A spring contact joins a toy's circuit board to a plug that is pushed into its deck from above. Datum: the centre of its solder hole at the board's top; z up, mm.

- Board 1.0 thick, hole 1.0 across.
- Deck from z 6.8 to 8.1, with a slot 1.4 wide, open from x -2.4 to -1.3. Below z 7.55 the slot widens downward, to catch the contact.
- Above the deck, the plug's pocket spans x -1.6 to 1.6, up to z 10.1. The slot runs on up the pocket's wall to the top, still as deep as x -2.4, and gives the contact room. The plug pushes the contact back to the pocket's wall.
- Neighbouring contacts stand 2.4 away to each side.
- Press on the plug with about 1 N; carry 0.74 A.
- The deck comes down over the contact after soldering, so it must stand upright by itself.
- 400,000 a year; many pluggings by children.

At 400,000 a year I blank it from spring-hard phosphor bronze strip, 0.3 mm thick, and form it on a multi-slide. Nickel plating keeps the contact face clean.

A tail 0.7 mm wide goes down the hole. A foot then lies along the board, so the contact stands up while it is soldered. From the foot an arm rises at 6 degrees toward the plug, to a knee at z 9 that stands 0.4 mm into the pocket. The tip bends back by 35 degrees, so an incoming plug slides past it.

In place, the arm leans on the slot's edge. Formed 2 degrees further over, it rests there under preload and meets the plug with about 1.2 N, to be tested. At the foot that gives 1.2 x 9 / 0.027 = 400 MPa, which spring-hard bronze bears.

The arm tapers from 1.8 mm to 1.1 mm. The wide root takes the bending, and the narrow end passes the 1.4 mm slot.

The part in CadQuery (millimetres):

```python
"""Socket contact."""

from math import cos, radians, sin, tan
import cadquery as cq

PORT_POCKET = (3.2, 9.6)
CONTACT_T, CONTACT_R, CONTACT_W, CONTACT_ROOT_W = 0.3, 0.6, 1.1, 1.8
CONTACT_TAIL_W, CONTACT_TAIL_L, CONTACT_TAIL_X = 0.7, 1.8, 0.18  # its bend holds the tail against the far side of its hole
CONTACT_SHOULDER, CONTACT_TAPER, CONTACT_KNEE, CONTACT_TIP, CONTACT_PROUD = 0.9, (1, 6), 9, 0.95, 0.4
CONTACT_LEAN = 6
CONTACT_KINK = 35
KNEE_X = CONTACT_PROUD - PORT_POCKET[0] / 2 - CONTACT_T / 2


def polar(r, angle):
    return r * cos(radians(angle)), r * sin(radians(angle))


def contact_line():
    """A contact's middle line, seen from the side: the tail, a foot that keeps it upright on the board, the arm and its tip."""
    heel = KNEE_X - (CONTACT_KNEE - CONTACT_T / 2) * tan(radians(CONTACT_LEAN))
    x, z = polar(CONTACT_TIP, 90 - CONTACT_LEAN + CONTACT_KINK)
    return [(CONTACT_TAIL_X, -CONTACT_TAIL_L), (CONTACT_TAIL_X, CONTACT_T / 2), (heel, CONTACT_T / 2), (KNEE_X, CONTACT_KNEE), (KNEE_X + x, CONTACT_KNEE + z)]


def contact_sides():
    """The sharp-cornered lines half a thickness to the left and right of the middle line."""
    line = [cq.Vector(x, z, 0) for x, z in contact_line()]
    normals = [cq.Vector(a.y - b.y, b.x - a.x, 0).normalized() for a, b in zip(line, line[1:])]
    mitres = [(m + n) * (CONTACT_T / 2 / (1 + m.dot(n))) for m, n in zip(normals[:1] + normals, normals + normals[-1:])]
    left = [(p + m).toTuple()[:2] for p, m in zip(line, mitres)]
    right = [(p - m).toTuple()[:2] for p, m in zip(line, mitres)]
    return left, right


def round_corners(body, corners, r):
    edges = [body.edges(cq.selectors.NearestToPointSelector((x, 0, z))).val() for x, z in corners]
    return body.newObject(edges).fillet(r)


def make_socket_contact():
    root, blade, (low, high) = CONTACT_ROOT_W / 2, CONTACT_W / 2, CONTACT_TAPER
    left, right = contact_sides()
    body = (
        cq.Workplane("XZ", origin=(0, root, 0))
        .polyline(left + right[::-1])
        .close()
        .extrude(CONTACT_ROOT_W)
    )
    # the bends: left at the foot, right at the heel, left at the knee
    body = round_corners(body, (left[1], right[2], left[3]), CONTACT_R)
    body = round_corners(body, (right[1], left[2], right[3]), CONTACT_R + CONTACT_T)

    taper = (
        cq.Workplane("YZ")
        .polyline([(root, low), (blade, high), (blade, 12), (2, 12), (2, low)])
        .close()
        .extrude(-4)
    )
    shoulder = (
        cq.Workplane("XY")
        .box(1 + CONTACT_SHOULDER, 2 - CONTACT_TAIL_W / 2, 1 + CONTACT_TAIL_L, centered=False)
        .translate((-CONTACT_SHOULDER, CONTACT_TAIL_W / 2, -CONTACT_TAIL_L))
    )
    for tool in (taper, shoulder):
        body = body.cut(tool).cut(tool.mirror("XZ"))
    return body


result = make_socket_contact()
```
